We need a compound gear for the wheel drive of a small floor robot, 120,000 a year. It turns freely on a fixed 2 mm steel pin between two plastic faces 9.1 mm apart.

Measure heights from its lower face. It is driven at heights 0 to 5 by a pinion of 12 teeth, module 0.6, shifted +0.3, on a shaft 15.6 mm away; above height 5 that shaft carries a wheel of 9.85 mm radius. It drives a wheel of 38 teeth, module 0.7, shifted -0.3, at heights 4.4 to 8.8 on a shaft 17.5 mm away; below that the shaft is 4.7 mm in radius. The case leaves a radius of 14.1 mm.

The first ratio must be 3.33 and the second 3.17. It passes on 0.035 N m running, 0.1 N m stalled, at about 220 rpm. It is greased once and should run quietly.

The ratios fix the teeth: a 40-tooth wheel of module 0.6 and a 12-tooth pinion of module 0.7. Acetal runs well on steel with little grease, and moulding makes both gears in one shot, in line with each other.

Twelve teeth would be undercut at 20°, so the pinion is shifted +0.3 and the wheel -0.3, which keeps the given centres.

The wheel is 3.8 mm wide, 0.6 mm clear of the 38-tooth wheel that starts at 4.4 and further from the neighbour that starts at 5. The whole gear is 8.8 mm long, which leaves 0.3 mm of end play in total. Stalled, the pinion's teeth carry 0.1 / 0.0042 = 24 N over 4.4 mm: 24 / (4.4 × 0.7 × 0.3) = 26 MPa, acceptable for short peaks.

A ring 2 mm deep is cored from the pinion's side and leaves a 1.8 mm web, so the wheel cools evenly and stays round. The bore is 2.15 mm.

CAD program (FreeCAD, mm):

```python
"""Third gear."""

import math
import FreeCAD as App
import Part
from FreeCAD import Vector

PIN_RUN = 2.15
SHIFT, BACKLASH = 0.3, 0.07
WHEEL_STAGES = [(0.5, 12, 28), (0.5, 12, 38), (0.6, 12, 40), (0.7, 12, 38)]
GEAR_L = 8.8
GEAR_FACE = 3.8


def polar(r, angle):
    return Vector(r * math.cos(math.radians(angle)), r * math.sin(math.radians(angle)), 0)


def prism(face, z0, z1):
    """The face extruded from z0 to z1."""
    return face.translated(Vector(0, 0, z0)).extrude(Vector(0, 0, z1 - z0))


def turned(profile):
    """A closed profile (r, z) revolved about an upright axis."""
    points = [Vector(r, 0, z) for r, z in profile]
    face = Part.Face(Part.makePolygon(points + points[:1]))
    return face.revolve(Vector(0, 0, 0), Vector(0, 0, 1), 360)


def pilot(d, z0, z1):
    """A cored hole for a thread-forming screw, a pin or a bush, with a lead-in at z0."""
    return turned([(0, z0), (d / 2 + 0.3, z0), (d / 2, z0 + 0.3), (d / 2, z1), (0, z1)])


def teeth(module, count, shift):
    """A spur gear of 20 degrees, with a tooth on +x. Each flank is the arc through three points of the involute."""
    pressure = math.radians(20)
    pitch = module * count / 2
    base, tip, root = pitch * math.cos(pressure), pitch + module * (1 + shift), pitch - module * (1.25 - shift)
    thick = module * (math.pi / 2 + 2 * shift * math.tan(pressure)) - BACKLASH
    involute = lambda a: math.tan(a) - a
    half = lambda r: math.degrees(thick / (2 * pitch) + involute(pressure) - involute(math.acos(min(base / r, 1))))
    foot = root if root > base - 0.1 else base
    radii = (foot, (foot + tip) / 2, tip)
    edges = []
    for k in range(count):
        middle, pitch_angle = 360 * k / count, 360 / count
        rise, fall = [[polar(r, middle + way * half(r)) for r in radii[::-way]] for way in (-1, 1)]
        gap = [fall[-1], polar(root, middle + half(foot)), polar(root, middle + pitch_angle - half(foot)), polar(foot, middle + pitch_angle - half(foot))]
        edges += [Part.Arc(*rise).toShape(), Part.makeLine(rise[-1], fall[0]), Part.Arc(*fall).toShape()]
        edges += [Part.makeLine(a, b) for a, b in zip(gap, gap[1:]) if a.distanceToPoint(b) > 1e-6]
    return Part.Face(Part.Wire(edges))


def pinion_teeth(stage):
    return teeth(stage[0], stage[1], SHIFT)


def wheel_teeth(stage):
    return teeth(stage[0], stage[2], -SHIFT)


def double_gear(wheel, pinion, face, length):
    """A wheel with the next stage's pinion on it; the web is cored from the pinion's side."""
    web, hub = wheel[0] * (wheel[2] / 2 - 4.5), pinion[0] * (pinion[1] / 2 + 2)
    gear = prism(wheel_teeth(wheel), 0, face)
    gear = gear.cut(turned([(hub, face), (hub + 0.2, 1.8), (web - 0.2, 1.8), (web, face)]))
    gear = gear.fuse(prism(pinion_teeth(pinion), face, length)).removeSplitter()
    return gear.cut(pilot(PIN_RUN, 0, length)).removeSplitter()


result = double_gear(*WHEEL_STAGES[2:4], GEAR_FACE, GEAR_L)
Part.show(result)
```
